A tubular push handle must come off a heavy wheeled machine with ordinary spanners. Design the one small part that forms both halves of each joint: one fixed to the housing and one to the handle, lapping face to face. There are two joints per machine, so 4,000 parts a year.

The housing's rear face is the datum. Each handle tube is 32 mm in diameter and vertical at the joint, with its nearest surface 42 mm behind that face. The plane where the two halves meet is upright, square to the face and 5 mm inboard of the tube's axis.

Someone hauling the machine up a kerb pulls with 600 N, shared by two tubes. The grip's end is about 405 mm from the middle of the joint, so each joint takes 121 N m in the plane of the lap. Rough handling, dry sites.

If the bolts stand midway in the 42 mm gap, both halves can be identical. So I put the bolt line 21 mm from the welded edge. The plate runs 16 mm past it, 37 mm in all, and its free end stays 5 mm clear of the other side.

Two bolts are needed, because one would let the handle pivot. At 38 mm apart they share the moment as 121 / 0.038 = 3.2 kN each, which suits M8 in 9 mm holes. The tab is 66 mm high and 5 mm thick. Through the two holes its section modulus is about 2600 mm³, so the stress is about 46 MPa in S235.

It is a flat laser-cut blank, with no bend and no left or right hand. The two free corners are rounded to 6 mm, while the welded edge stays straight and full length. It is powder coated with the frame or handle it is welded to.

CAD program (OpenSCAD, mm):

```openscad
// Handle tab. X = 0 is the line of the bolts; the edge at -X is welded.

$fn = 96;

DEPTH = 120;
BAR_D = 32;
BAR_Y = 178;
TAB_T = 5;
TAB_W = 37;
TAB_H = 66;
TAB_PITCH = 38;
TAB_REACH = (BAR_Y - BAR_D / 2 - DEPTH) / 2;
CORNER_R = 6;

module tab_profile() {
    hull() {
        translate([-TAB_REACH, -TAB_H / 2])
            square([TAB_W - CORNER_R, TAB_H]);
        for (side = [-1, 1])
            translate([TAB_W - TAB_REACH - CORNER_R, side * (TAB_H / 2 - CORNER_R)])
                circle(r = CORNER_R);
    }
}

linear_extrude(height = TAB_T, center = true)
    difference() {
        tab_profile();
        for (side = [-1, 1])
            translate([0, side * TAB_PITCH / 2])
                circle(r = 4.5);
    }
```
